Three infrared sensors look down from a floor robot for stair edges. Each needs an infrared-clear closure that keeps dust and splashes out and carries the sensor's board. Sizes in mm from the centre of the pocket's mouth, x along the pocket, z up into the robot.
- The pocket is 25 × 9 with round ends, and its roof is at z 8.1.
- The board, 24 × 8 and 1 thick, must rest at z 7. Its emitter and receiver look down at x −4 and x +4.
- An opaque mask, 21.7 × 6.1 and 1 thick, lies inside, directly on the clear face. Round the receiver, centred at x +4, it rises to the board as a box, 7.6 × 5.5.
- One long wall of the pocket, at y −4.5, has two openings 3.6 wide at x ±6, with sills at z 5.15.
- It is pushed in from below, once, by hand and without tools.
- 300,000 a year.

Infrared has to pass and a board has to be carried, so I make one small tub of polycarbonate: a 1.2 mm pane with a rim 7 mm high, on which the board rests. It is injection moulded, with the optical face in a polished cavity. Outside it measures 24.85 × 8.85 mm, which slides into the pocket with 0.15 mm to spare.

A flat field stands 0.4 mm proud under both eyes. A bar between them stands 0.7 mm proud and takes the gate, so the gate's mark stays out of the light.

Two snap arms, 3.3 mm wide, are cut free of the rim and hook over the sills. Under each hook the arm lies about 0.05 mm behind the pane's edge, where neither half of the mould can draw, so a slide has to form it. They are only about 4 mm long, and must bend some 0.4 mm. PC is commonly allowed about 4 % strain for a single fitting. Arms 1.2 mm thick would miss that, with 1.5 × 1.2 × 0.4 / 4² = 4.5 %, so they are 0.9 mm thick at the root: 1.5 × 0.9 × 0.4 / 4² is 3.4 %. The tip, 1.6 mm above the hook's edge, also swings in by 0.4 + 1.6 × 1.5 × 0.4 / 4 = 0.64 mm. Beside the receiver the mask's box leaves it 0.85 mm, where the thicker arm would have only 0.55.

A sharp corner at the root would multiply that strain. If the arm stood 0.12 mm behind the pane's edge, there would be room for a round of only 0.1 mm, which is too small to help much. So the outer face, which is the stretched one, runs straight on from the pane's edge, and the roots at the arm's two sides are rounded by 0.4 mm. The slide takes in the pane's edge below each arm, to keep its parting line off the root. The snap still has to be tested.

CAD program (CadQuery, mm):

```python
"""Cliff window."""

from math import radians, tan
import cadquery as cq

TALL = 0.6  # degrees on tall faces
SHUT_OFF = 3.5  # degrees where the mould's halves shut on each other
RIM_Z = 20
CLIFF = (25, 9)
CLIFF_TOP = 27

CLIFF_BARBS = (-6, 6)
CLIFF_BARB_Z = 5.2
CLIFF_PANE = 1.2
CLIFF_BARB_W = 3.3

reach = (CLIFF[0] - CLIFF[1]) / 2
height = CLIFF_TOP - RIM_Z
lean = tan(radians(TALL))

# the outline has its nominal width at z = 1
width = CLIFF[1] - 0.15 + 2 * lean
window = cq.Workplane("XY").slot2D(2 * reach + width, width).extrude(height, taper=TALL)

# flat field under both eyes
window = window.union(cq.Workplane("XY", origin=(0, 0, -0.4)).slot2D(2 * 7.8 + 5.5, 5.5).extrude(0.9))
window = window.union(cq.Workplane("XY", origin=(0, 0, -0.7)).rect(2, 5.9).extrude(1.2))

# pockets, down to the pane
depth = height + 1 - CLIFF_PANE
above = cq.Workplane("XY", origin=(0, 0, height + 1))
inner = CLIFF[1] - 2.6
window = window.cut(above.slot2D(2 * reach + inner, inner).extrude(-depth, taper=TALL))
for x in CLIFF_BARBS:
    notch = (
        above.center(x, -4)
        .rect(5.4 + 2 * depth * lean, 2.2 + 2 * depth * lean)  # nominal size at the pane
        .extrude(-depth, taper=TALL)
    )
    window = window.cut(notch)

# snap arms, flush with the pane's edge, so that the stretched side has no corner at its root
side = (
    cq.Workplane("YZ")
    .polyline([
        (-3.52, 1.1),
        (-4.42, 1.1),
        (-4.38, CLIFF_BARB_Z),
        (-4.95, CLIFF_BARB_Z),
        (-4.94, CLIFF_BARB_Z + 0.4),
        (-4.2, CLIFF_BARB_Z + 1.6),
        (-3.6, CLIFF_BARB_Z + 1.6),
    ])
    .close()
    .extrude(2, both=True)
)
root_z = CLIFF_PANE - 0.02
half = [
    (3, 1),
    (3, root_z),
    (CLIFF_BARB_W / 2, root_z),
    (CLIFF_BARB_W / 2 - 7 * tan(radians(SHUT_OFF)), 8),
]  # of the front view
front = (
    cq.Workplane("XZ", origin=(0, -2, 0))
    .polyline(half + [(-px, pz) for px, pz in reversed(half)])
    .close()
    .extrude(4)
    .edges(cq.selectors.BoxSelector((-2, -7, root_z - 0.05), (2, -1, root_z + 0.05)))
    .fillet(0.4)  # rounded root
)
arm = side.intersect(front)
for x in CLIFF_BARBS:
    window = window.union(arm.translate((x, 0, 0)))

result = window
```
